This tank body hangs under a mopping robot's dust bin, holds at least 0.15 L and wets a cloth 4 mm thick and at least 250 mm wide, held by two pairs of hook tapes, 97 × 15 and 62 × 15 mm. From the floor under the robot's centre, the bin is 23 mm up, chassis rails stand 99.6 mm either side and splay out at 45° from (105, −76.5), the chassis' belly beside them is 10 mm up, the roller guard ends at y = −63 between x = −99 and 79, a bracket up to 39 mm wide stands at y = −129 to −149 between two ribs of the bin, 43 mm over all, a lip of the bin 71 mm wide hangs behind it down to 18 mm, and the outer wall's radius grows from 157 mm at 4 mm height to 161.6 mm at 23 mm. Felt wicks of 13.8 × 8.8 × 3 mm, squeezed into seats of 13 × 8 mm, go at x = ±33 and ±71, y = −90.5, an air valve needs a 23 mm seat and 13 mm hole, a separate lid closes the top, and 100,000 are made yearly.

Polycarbonate survives a drop in the sink and welds well to a lid of the same plastic. The body is moulded as an open tub.

Its floor is moulded 3.6 mm up, 0.4 mm less than the cloth's thickness, because the lid hangs on the bin and the body rises 0.4 mm as the weld melts. Moulded 4 mm up, it would end at 4.4 mm, and the cloth, on tapes that stand 0.2 mm proud, would hang 0.2 mm clear of the ground; from 3.6 mm, the cloth is pressed down by 0.2 mm. The tub fills the room between the rails, with a notch round the bracket. About 144 cm² by 14.3 mm, less fittings, gives 0.19 L.

The rails limit the tub, not the mop. Thin wings run out under the belly to 284 mm, starting beside the roller guard. Rims stiffen them and are moulded 0.7 mm short of the belly, because the tank rises 0.4 mm as the lid's weld melts.

The floor is 2.4 mm thick and the walls 2.8 mm, enough for a ledge 2 mm below the rim where the lid is welded. Each wick sits in a cup under a 1.5 mm hole, which limits the flow. A vent pipe with a 1 mm hole rises close under the lid and lets the air in freely, so only the wicks and the holes above them set the flow; about 0.166 L lies below its mouth. The wicks' holes open 1.8 mm above the tub's floor, so about 0.022 L of this stays behind: the tank holds its 0.15 L, but only about 0.144 L reaches the cloth. Three baffles slow the water when the robot turns, and recesses 0.6 mm deep hold the hook tapes. The long recesses are centred at x = ±80.5, which keeps the tapes' outer rear corners 3 mm inside the floor's edge. With centres 6 mm further out, these corners would stand 2 mm past the edge, where they can catch and peel.

The model, in FreeCAD:

```python
"""Tank."""

import math
import FreeCAD as App
import Part
from FreeCAD import Vector

WALL, RIB, THIN = 2.4, 2.0, 1.6
DRAFT = 0.5
LEAN = math.tan(math.radians(DRAFT))
GAP = 0.3
FAR = 200  # beyond the body
TANK_Z = 3.6  # as moulded; the floor rises to 4, the cloth's thickness, as the lid's weld melts
BELLY = 10
BIN_Z = 23
SIDE_R = 161.6
FOOT_R = 157
BIN_X = 105
BIN_CORNER_Y = -76.5
RAIL_X = 99.6
TANK_X, TANK_Y, WING_X, WING_Y, WING_FROM = 98, -65.5, 142, -62, (83, -100)
NOTCH = [(25, -128.5), (41, -165)]
NOTCH_R = 4
TANK_SEAM = (1.8, 2.8)
TANK_SEAM_X = 117
TANK_WALL, WELD_Z, WELD_STEP, DIRECTOR = 2.8, 20.3, 1.8, 0.4  # the ledge that the tank's lid is welded to
WICKS_X = (-71, -33, 33, 71)
WICK_Y = -90.5
WICK_L = 13
WICK_W = 8
WICK_T = 3
STRIP_W, STRIP_SINK, LONG_STRIP, SHORT_STRIP = 15, 0.6, (80.5, -76.5, 0, 97), (87.5, -111, 35, 62)  # x, y, angle, length
VALVE = (-45.5, -131)
VALVE_D = 23
PLUG_T = 2
VENT = (47, -137.5)
FILLER_D = 13
FILLER_WELL_Z = 19
ORIGIN, UP = Vector(0, 0, 0), Vector(0, 0, 1)


def polar(r, angle, centre=(0, 0)):
    return centre[0] + r * math.cos(math.radians(angle)), centre[1] + r * math.sin(math.radians(angle))


def box(x0, x1, y0, y1, z0, z1, radius=0):
    """A box with its upright edges rounded."""
    solid = Part.makeBox(x1 - x0, y1 - y0, z1 - z0, Vector(x0, y0, z0))
    if radius:
        solid = solid.makeFillet(radius, [e for e in solid.Edges if abs(e.CenterOfMass.z - (z0 + z1) / 2) < 1e-6])
    return solid


def centred(place, width, height, z0, z1, radius=0):
    x, y = place
    return box(x - width / 2, x + width / 2, y - height / 2, y + height / 2, z0, z1, radius)


def disc(d, place, z0, z1):
    return Part.makeCylinder(d / 2, z1 - z0, Vector(*place, z0))


def drafted_disc(d, place, z0, z1):
    return Part.makeCone(d / 2, d / 2 - (z1 - z0) * LEAN, z1 - z0, Vector(*place, z0))


def polygon(corners, z):
    points = [Vector(x, y, z) for x, y in corners]
    return Part.makePolygon(points + points[:1])


def symmetric(*right_half):
    return [*right_half, *((-x, y) for x, y in right_half[::-1] if x)]


def both(shape):
    return [shape, shape.mirror(ORIGIN, Vector(1, 0, 0))]


def drafted(outline, z0, z1, inset=0.0):
    """An outline drawn from z0 to z1, inset further on its way by the draft."""
    return Part.makeLoft([outline(inset, z0), outline(inset + abs(z1 - z0) * LEAN, z1)], True, True)


def block(x0, x1, y0, y1, z0, z1):
    """A box that narrows on its way up by the draft."""

    def outline(inset, z):
        left, right, front, back = x0 + inset, x1 - inset, y0 + inset, y1 - inset
        return polygon([(left, front), (right, front), (right, back), (left, back)], z)

    return drafted(outline, z0, z1)


def side_r(z):
    """The radius of the side wall, which slopes in below the bin's floor."""
    return FOOT_R + (SIDE_R - FOOT_R) * (z - TANK_Z) / (BIN_Z - TANK_Z)


def side_hull():
    foot = Vector(FOOT_R - 0.8, 0, TANK_Z)
    low = Vector(side_r(TANK_Z + 0.8), 0, TANK_Z + 0.8)
    lines = Part.makePolygon([low, Vector(SIDE_R, 0, BIN_Z), Vector(0, 0, BIN_Z), Vector(0, 0, TANK_Z), foot])
    arc = Part.Arc(foot, Vector(FOOT_R - 0.2, 0, TANK_Z + 0.24), low).toShape()
    return Part.Face(Part.Wire([*lines.Edges, arc])).revolve(ORIGIN, UP, 360)


def side_room(wall):
    return Part.makeCone(FOOT_R - wall, SIDE_R - wall, BIN_Z - TANK_Z, Vector(0, 0, TANK_Z))


SIDES = (1, -1)  # right, left
WICKS = [(x, WICK_Y) for x in WICKS_X]


def tank_notch(inset, z):
    """The notch in the tank's back, which grows as the tank's plan is inset."""
    (x0, y0), (x1, y1) = NOTCH
    angle = math.degrees(math.atan2(x1 - x0, y0 - y1))  # of the side's normal
    x, y = x0 - NOTCH_R * math.tan(math.radians(90 - angle) / 2), y0 - NOTCH_R
    r = NOTCH_R + inset
    end, side, top = (Vector(*p, z) for p in (polar(inset, angle, (x1, y1)), polar(r, angle, (x, y)), (x, y + r)))
    left_end, left_side, left_top = (Vector(-p.x, p.y, z) for p in (end, side, top))
    return Part.Wire([
        Part.LineSegment(end, side).toShape(),
        Part.makeCircle(r, Vector(x, y, z), UP, angle, 90),
        Part.LineSegment(top, left_top).toShape(),
        Part.makeCircle(r, Vector(-x, y, z), UP, 90, 180 - angle),
        Part.LineSegment(left_side, left_end).toShape(),
        Part.LineSegment(left_end, end).toShape(),
    ])


def tank_outline(inset, z):
    """The tank's outline between the chassis' rails, which splay out toward the back."""
    corner_y = BIN_CORNER_Y - 1 - inset
    slant = BIN_CORNER_Y + BIN_X - 2 * GAP - inset * math.sqrt(2)
    x = TANK_X - inset
    return polygon(symmetric((x, TANK_Y - inset), (x, corner_y), (slant - corner_y, corner_y), (FAR, slant - FAR)), z)


def tank_plan(r, inset, z0, z1):
    """The tank's plan within a radius, inset and drawn straight up from z0 to z1."""
    rise = Vector(0, 0, z1 - z0)
    outline = Part.Face(tank_outline(inset, z0)).extrude(rise)
    notch = Part.Face(tank_notch(inset, z0)).extrude(rise)
    return outline.common(disc(2 * (r - inset), (0, 0), z0, z1)).cut(notch)


TANK_TOP, TANK_FLOOR = BIN_Z - GAP, TANK_Z + WALL


def tank_room():
    """The tank's hollow, with its corners rounded, all but those round its mouth."""
    room = drafted(tank_outline, WELD_Z, TANK_FLOOR, TANK_WALL).common(side_room(TANK_WALL))
    room = room.cut(drafted(tank_notch, WELD_Z, TANK_FLOOR, TANK_WALL))
    edges = []
    for edge in room.Edges:
        centre = edge.CenterOfMass
        on_floor = abs(centre.z - TANK_FLOOR) < 0.01
        at_mouth = abs(centre.z - WELD_Z) < 0.01
        # The notch's corners are round already
        if on_floor or not at_mouth and abs(centre.x) > NOTCH[0][0] + 5:
            edges.append(edge)
    return room.makeFillet(TANK_WALL / 2, edges)


def tank_hollows():
    """Seats of the wicks and the air valve, the vent, and the seam along the back."""
    wicks = [centred(p, WICK_L, WICK_W, TANK_Z, TANK_Z + WICK_T - 0.4, WICK_W / 2 - 0.05) for p in WICKS]
    (outer, inner), angle = TANK_SEAM, math.degrees(math.acos(TANK_SEAM_X / FOOT_R))
    seam_z = TANK_Z + 0.5
    seam = tank_plan(FOOT_R, outer, TANK_Z, seam_z).cut(tank_plan(FOOT_R, inner, TANK_Z, seam_z))
    sector = Part.Face(polygon(symmetric((0, 0), polar(2 * FAR, -angle)), TANK_Z)).extrude(Vector(0, 0, seam_z - TANK_Z))
    seam = seam.common(sector)
    end = box(FOOT_R - inner - 0.05, FOOT_R + 1, -0.5, 0.5, TANK_Z, seam_z)
    return [
        *wicks,
        disc(VALVE_D, VALVE, TANK_Z, TANK_Z + PLUG_T + 0.2),
        drafted_disc(4, VENT, TANK_Z, TANK_TOP - 6),
        *seam.Solids,
        end.rotated(ORIGIN, UP, -angle),
        end.rotated(ORIGIN, UP, angle - 180),
    ]


def make_tank():
    top = TANK_TOP - DIRECTOR
    tank = drafted(tank_outline, TANK_Z, top).cut(drafted(tank_notch, TANK_Z, top))

    # Wings carry the mop's floor out under the chassis
    wings = [
        box(WING_FROM[0], WING_X, -FAR / 2 - 10, WING_Y, TANK_Z, TANK_FLOOR, 4),
        box(-WING_X, WING_FROM[1], -FAR / 2 - 10, WING_Y, TANK_Z, TANK_FLOOR, 4),
        box(-TANK_X - 10, TANK_X + 10, -FAR / 2, TANK_Y, TANK_Z, TANK_FLOOR),
    ]
    rim_z = BELLY - GAP - DIRECTOR  # it rises as the lid's weld melts
    rim_h = rim_z - TANK_FLOOR
    rim = block(BIN_X, WING_X - 1, -FAR / 2 - 5, WING_Y - 6, TANK_FLOOR, rim_z)
    rim = rim.cut(Part.makeCone(FOOT_R - THIN, FOOT_R - THIN + rim_h * LEAN, rim_h, Vector(0, 0, TANK_FLOOR)))
    front = block(RAIL_X + 2, WING_X - 4, WING_Y - 1 - RIB, WING_Y - 1, TANK_FLOOR, rim_z)
    tank = tank.multiFuse([*wings, *both(rim), *both(front)]).removeSplitter()
    tank = tank.common(side_hull())

    tank = tank.cut(tank_plan(side_r(WELD_Z), WELD_STEP, WELD_Z, top))
    tank = tank.cut(tank_room())

    # Cups for the wicks, the air valve's neck and the vent pipe
    cups = [centred(p, WICK_L + 4, WICK_W + 4, TANK_FLOOR, TANK_Z + WICK_T + 1.2, WICK_W / 2 + 1.9) for p in WICKS]
    neck = disc(VALVE_D + 3.4, VALVE, TANK_FLOOR, TANK_Z + PLUG_T + 2.4)
    pipe = drafted_disc(7.4, VENT, TANK_FLOOR, TANK_TOP - 4.4)
    baffles = [block(x - 0.8, x + 0.8, -118, -75, TANK_FLOOR, FILLER_WELL_Z - RIB - 0.6) for x in (-52, 0, 52)]
    tank = tank.multiFuse([*cups, neck, pipe, *baffles]).removeSplitter()

    tank = tank.cut(tank_hollows())
    holes = [disc(1.5, p, TANK_Z, TANK_Z + WICK_T + 1.5) for p in WICKS]
    holes.append(disc(FILLER_D, VALVE, TANK_Z, TANK_Z + WICK_T + 1.5))
    holes.append(disc(1, VENT, TANK_Z, TANK_TOP))
    for x, y, angle, length in (LONG_STRIP, SHORT_STRIP):
        strip = centred((0, 0), length + 0.6, STRIP_W + 0.6, TANK_Z, TANK_Z + STRIP_SINK)
        for s in SIDES:
            holes.append(strip.rotated(ORIGIN, UP, s * angle).translated(Vector(s * x, y, 0)))
    return tank.cut(holes).removeSplitter()


result = make_tank()
Part.show(result)
```
